A servo motor's stator core is a ring of twelve stacks, each with one tooth, wound singly before the ring is closed. This is the sheet they are built from. Radii are from the motor's axis.

- The finished ring is 118.2 mm outside, 82 mm in the bore and 40 mm long, and is gripped by a frame shrunk round it.
- The field in the running gap averages about 0.8 T under each tooth; it alternates at up to 250 Hz.
- Each tooth carries 37 turns of 0.95 mm wire over 1.4 mm of insulation.
- A 4 mm pin in the frame reaches in to radius 57.6 mm and clocks the ring.
- Neighbouring stacks must find their place against each other.
- Sheets must hold together as a stack when they leave the tool.
- 19.2 million sheets a year.

At 19.2 million a year this is a progressive-die stamping. I take M400-50A, 0.5 mm thick: thin enough to limit eddy losses at 250 Hz, with 80 sheets a stack.

A tooth pitch at the bore is 21.5 mm. Gathered into a tooth 10 mm wide, 0.8 T becomes 1.7 T, about as much as the steel carries well. The yoke takes half the flux each way and is 4.75 mm deep at the joints.

The shoe is 19 mm wide, which leaves a 2.3 mm slot opening. The slot runs from radius 43 mm to a flat yoke face at 52.5 mm, so the coil lies square.

A round bump on one end of the yoke enters a recess on the next segment. A groove 4.4 mm wide in the back, with its floor at 57.3 mm, clears the pin and gives the winder's chuck a hold. Two half-sheared 2 mm studs lock each sheet to the next. With studs on every sheet, they would also lock each stack to the one after it. So in every eightieth sheet the die pierces both places right through, as 2 mm holes without studs, and the stacks come apart. The die pushes the studs down, so those of the sheet after it still enter these holes by 0.3 mm and hold it on its own stack. The program draws this sheet as `end_sheet`; its result is the sheet with studs, 79 to a stack.

The part in FreeCAD (millimetres):

```python
"""Stator lamination."""

import math
import FreeCAD as App
import Part
from FreeCAD import Vector

FRAME_BORE = 118
STATOR_PIN_D = 4
SLOTS = 12
SHEET_T = 0.5
STATOR_TIGHT = 0.2  # shrink fit: the welded ring is gauged to 0.03 either way; the frame goes on at 180 C, and at 100 C still grips by 0.09
STATOR_OD, STATOR_BORE = FRAME_BORE + STATOR_TIGHT, 82
BACK_GROOVE_W, BACK_GROOVE_X = STATOR_PIN_D + 0.4, 57.3  # for the winder's chuck and the stator pin
TOOTH_W, SHOE_W, SHOE_X, YOKE_X = 10, 19, 43, 52.5
JOINT_R, JOINT_BUMP = 56.7, 1  # bump and recess between segments
STATOR_LOCKS = [(47, 0), (54.5, 0)]
LOCK_D, LOCK_H, LOCK_TIGHT = 2, 0.3, 0.02  # half-sheared interlocks


def polar(r, angle):
    return r * math.cos(math.radians(angle)), r * math.sin(math.radians(angle))


def lean(length, angle):
    """How far a line at this angle moves sideways over a length."""
    return abs(length) * math.tan(math.radians(angle))


def segment():
    """One tooth with its share of the yoke; the tooth lies along x."""
    half, out = 180 / SLOTS, STATOR_OD / 2 + 1
    side = [(SHOE_X - 5, SHOE_W / 2), (SHOE_X - 1.5, SHOE_W / 2), (SHOE_X, TOOTH_W / 2 + 1), (SHOE_X, TOOTH_W / 2),
            (YOKE_X, TOOTH_W / 2), (YOKE_X, lean(YOKE_X, half)), (out, lean(out, half))]
    points = [Vector(x, y, 0) for x, y in side + [(x, -y) for x, y in reversed(side)]]
    body = Part.Face(Part.makePolygon(points + points[:1])).extrude(Vector(0, 0, SHEET_T))
    shoe_corners = [e for e in body.Edges if abs(e.CenterOfMass.x - (SHOE_X - 1.5)) < 1e-4]
    body = body.makeFillet(0.3, shoe_corners)

    # the bore and the recess are turned half round to keep their seams out of the sheet
    axis = Vector(0, 0, 1)
    bore = Part.makeCylinder(STATOR_BORE / 2, SHEET_T).rotated(Vector(0, 0, 0), axis, 180)
    bump = Part.makeCylinder(JOINT_BUMP - 0.05, SHEET_T, Vector(*polar(JOINT_R, half), 0))
    centre = Vector(*polar(JOINT_R, -half), 0)
    recess = Part.makeCylinder(JOINT_BUMP, SHEET_T, centre).rotated(centre, axis, 180)

    groove = Part.makeBox(BACK_GROOVE_W, BACK_GROOVE_W, SHEET_T, Vector(BACK_GROOVE_X, -BACK_GROOVE_W / 2, 0))
    upright = [e for e in groove.Edges if abs(e.CenterOfMass.z - SHEET_T / 2) < 1e-4]
    groove = groove.makeFillet(0.3, upright)

    body = body.common(Part.makeCylinder(STATOR_OD / 2, SHEET_T)).cut(bore)
    return body.fuse(bump).removeSplitter().cut(recess).cut(groove)


sheet = segment()
for x, y in STATOR_LOCKS:
    sheet = sheet.cut(Part.makeCylinder(LOCK_D / 2, LOCK_H, Vector(x, y, 0)))
for x, y in STATOR_LOCKS:
    sheet = sheet.fuse(Part.makeCylinder((LOCK_D + LOCK_TIGHT) / 2, LOCK_H, Vector(x, y, SHEET_T)))

result = sheet.removeSplitter()
Part.show(result)
```
